Inside a car-charging plug, the protective earth needs a socket for the inlet's 6 mm pin. It sits in an insulating sleeve whose bore narrows to 9.2 mm and ends in a ledge 33.5 mm ahead of a retainer plate. For its first 4 mm from the plate the bore is 11.3 mm, with room for a 9 × 1.5 mm O-ring. The plate has an 8.6 mm hole, and the contact must be trapped between plate and sleeve. A bought spring band, 12 mm long for a 7 mm seat, makes the touch on the pin. The 16 mm² earth core has 5.8 mm of bare strands and is to be crimped on from behind. Plugging in may push with up to 100 N. It must stay bright through years of mating; 300 a year.

It has to conduct, crimp and stay clean, which asks for copper with silver plating, and being round throughout it is turned in one piece, 47 mm long.

The front is a 9 mm socket with a 6.2 mm bore. Its mouth is opened to 7 mm for 12 mm, which seats the spring band; the sleeve's ledge keeps the band in. At the back a barrel 8.2 mm across takes the strands 12 mm deep and passes through the plate's hole. A collar 11 mm across and 2 mm thick can't follow it. With 100 N on the pin the collar presses on the plate at about 2.7 MPa, and the O-ring sits ahead of it.

The thinnest copper is round the band, π/4 × (9² − 7²) = 25 mm². That is more than the core's 16, so the socket's own section isn't the bottleneck in a fault.

The part in build123d (millimetres):

```python
"""Earth contact."""

from types import SimpleNamespace as Sizes
from build123d import *

AC_X = -7
AC_LENGTH = 30
FACE_BLOCK = 7
COLLAR, BARREL = 2, 14  # of each contact
PIN_PLAY = 0.2
LOUVRE_SEAT = 1
LOUVRE_LENGTH = 12
EARTH = Sizes(name="Earth contact", pin=6, d=9, wire=5.8, length=AC_LENGTH, at=[(AC_X, 0)])


def half_section(corners):
    """Sketch of a round piece from corners (diameter, z), each with an optional chamfer "C" or radius "R"."""
    with BuildSketch() as section:
        Polygon(*[(d / 2, z) for d, z, *_ in corners], align=None)
        for d, z, *edge in corners:
            if edge:
                corner = section.vertices().sort_by_distance((d / 2, z, 0))[0]
                (chamfer if edge[0] == "C" else fillet)(corner, edge[1])
    return section.sketch


def contact_sizes(c):
    """The socket's tip, from the collar's back, and how deep the pin and the wire go in."""
    tip = FACE_BLOCK + c.length - 4
    return tip, tip - 11, min(BARREL - 2, 5 * c.wire)


def contact_profile(c):
    """Socket, collar and crimp barrel; the ledge of the face's sleeve keeps the spring band in its counterbore."""
    tip, pin_depth, wire_depth = contact_sizes(c)
    seat, bore = c.pin + LOUVRE_SEAT, c.pin + PIN_PLAY
    return [(c.wire, -BARREL), (c.wire + 2.4, -BARREL, "C", 0.3), (c.wire + 2.4, 0), (c.d + 2, 0), (c.d + 2, COLLAR), (c.d, COLLAR), (c.d, tip, "C", 0.3), (seat, tip),
            (seat, tip - LOUVRE_LENGTH), (bore, tip - LOUVRE_LENGTH), (bore, tip - pin_depth), (0, tip - pin_depth), (0, wire_depth - BARREL), (c.wire, wire_depth - BARREL)]


corners = contact_profile(EARTH)

with BuildPart() as piece:
    revolve(Plane.XZ * half_section(corners), Axis.Z)

result = piece.part
```
